- Holds the suction fan of a robot vacuum and keeps its hum out of the chassis.
- Datum: the floor of a round pocket in the chassis, 52 mm across and 5 deep.
- That floor is only a ledge round a hollow 48.6 mm across, apart from a solid shelf on one side.
- Next to the shelf, the pocket's wall and the ledge are missing over about 33° of the circle.
- The fan's foot is 46 mm across, on the same axis, and must stand 2.5 mm above the datum. The fan widens to 56 mm at 10.2 mm up.
- Fan: 125 g, 32,000 rpm. A foam ring presses on it from above.
- It has to go in by hand, with no other fixing at the foot.
- One per robot, 100,000 robots a year.

At 32,000 rpm any imbalance shakes the fan 533 times a second, so no hard part may touch its foot. A moulded silicone ring of L section goes under it and round it.

The floor is 2.5 mm thick, as the fan's height asks, and open in the middle by 32 mm. It is wide enough to bridge from the fan's foot to the ledge, which lies just outside it. Over the 33° without a ledge it hangs free; the shelf and the rest of the ledge carry the foot, and the gap is far short of half the circle, so the fan cannot tip into it.

The rim does the holding. Its bore is 44.9 mm and stretches over the 46 mm foot; its outside is about 52.7 mm and is pressed into the 52 mm pocket. The free wall of 3.9 mm ends up in a gap of 3, so it grips both without glue or screws. Only where the pocket's wall is missing does it stand free; the other 327° hold it. It rises 4.5 mm up the foot and ends 2 mm above the pocket. There the squeezed rubber can bulge, and 3.2 mm remain to the fan's wider body.

The part in CadQuery (millimetres):

```python
"""Fan seat, about the fan's axis. z counts from the ground under the robot: the pocket's floor, the datum, is at FAN_SEAT_Z, and the fan's foot at FAN_Z."""

import cadquery as cq

STRETCH = 0.975  # bore of a rubber sleeve, to its seat
FAN_Z = 32.3
FAN_SEAT_Z = 29.8


def turned(*profile):
    """A profile (r, z), revolved; its seam lies at the rear."""
    return cq.Workplane("YZ").polyline(profile).close().revolve(360, (0, 0, 0), (0, 1, 0))


seat = turned(
    (16, FAN_SEAT_Z),
    (26.3, FAN_SEAT_Z),
    (26.4, FAN_SEAT_Z + 7),
    (23 * STRETCH + 0.07, FAN_SEAT_Z + 7),
    (23 * STRETCH, FAN_Z),
    (16, FAN_Z),
)

result = seat
```
